Fertiliser bridges over the outlet of a drone's hopper unless something keeps it moving. Design the piece that does.

It sits on a slow vertical shaft that turns at 65 rpm. Heights are from the outlet's floor. The shaft's flat flange is at 91 mm, 28 mm across, with an 8 mm stub 2 mm high and two M4 threads, 10 mm either side of the axis. Below it stands the motor housing, 70 mm across up to 50 mm and slimmer above. The granules fall through windows in the floor, between 42 and 74 mm from the axis. The motor's leads, a bundle up to 5.6 mm thick, run from the housing out to the wall between two windows, centred 5 mm above the floor; they are 53 mm long over a gap of 46 mm. The hopper's neck around all this is 146 mm wide.

Damp granules resist with about 2 N m. They are salty, abrasive and never quite dry. One per aircraft, 10,000 a year.

The motor housing stands in the middle, so the stirrer has to reach over it and down to the windows. A strip bent into an upside-down U does this: a flat bar across the shaft and two legs 72 mm long. They sweep at 56 mm radius, near the middle of the windows. They end 19 mm above the floor, 11 mm over the motor's leads where these lie straight, pass the housing with 21 mm to spare, and stay about 14 mm inside the neck. But the leads have 7 mm of slack, which can bow them up by about 12 mm, into the legs' path. It must be drawn out through the wall, and a cable tie behind the wall must keep it there.

Stainless 304 withstands the salt if it is rinsed after work; left caked in damp potash, it pits. The strip is 18 mm wide and 1.9 mm thick. The flat bar is the weak place, because drag on the legs twists it. With 2 N m, each leg feels 17.5 N; at its tip that twists the bar with 1.3 N m, or 62 MPa of shear, about half of what it bears. A solid lump would bend it.

A compound die blanks the strip with its 8.2 mm centre hole and two screw holes, and a brake bends both legs. The stub centres it; the screws drive it.

CAD program (FreeCAD, mm):

```python
"""Stirrer. Z = 0 is the underside of the flat bar, which lies on the shaft's flange 91 mm above the outlet's floor; the legs point down."""

import FreeCAD as App
import Part
from FreeCAD import Vector

STIRRER_R = 56
STIRRER_W = 18
STIRRER_T = 1.9
STIRRER_DROP = 72
STIRRER_SCREWS = [(-10, 0), (10, 0)]
CLEAR = {2.9: 3.3, 3: 3.4, 4: 4.5, 4.2: 4.7, 5: 5.5, 6: 6.2}


def block(grow):
    """A block down to the legs' ends, with its two upper corners rounded."""
    half = STIRRER_R + grow
    box = Part.makeBox(2 * half, STIRRER_W, STIRRER_DROP + grow, Vector(-half, -STIRRER_W / 2, -STIRRER_DROP))
    corners = [e for e in box.Edges
               if abs(abs(e.CenterOfMass.x) - half) < 1e-4 and abs(e.CenterOfMass.z - grow) < 1e-4]
    return box.makeFillet(3 + grow, corners)


def post(d, z0, z1, x=0, y=0):
    return Part.makeCylinder(d / 2, z1 - z0, Vector(x, y, z0))


stirrer = block(STIRRER_T).cut(block(0))
stirrer = stirrer.cut(post(8.2, 0, STIRRER_T))
for x, y in STIRRER_SCREWS:
    stirrer = stirrer.cut(post(CLEAR[4], 0, STIRRER_T, x, y))

result = stirrer.removeSplitter()
Part.show(result)
```
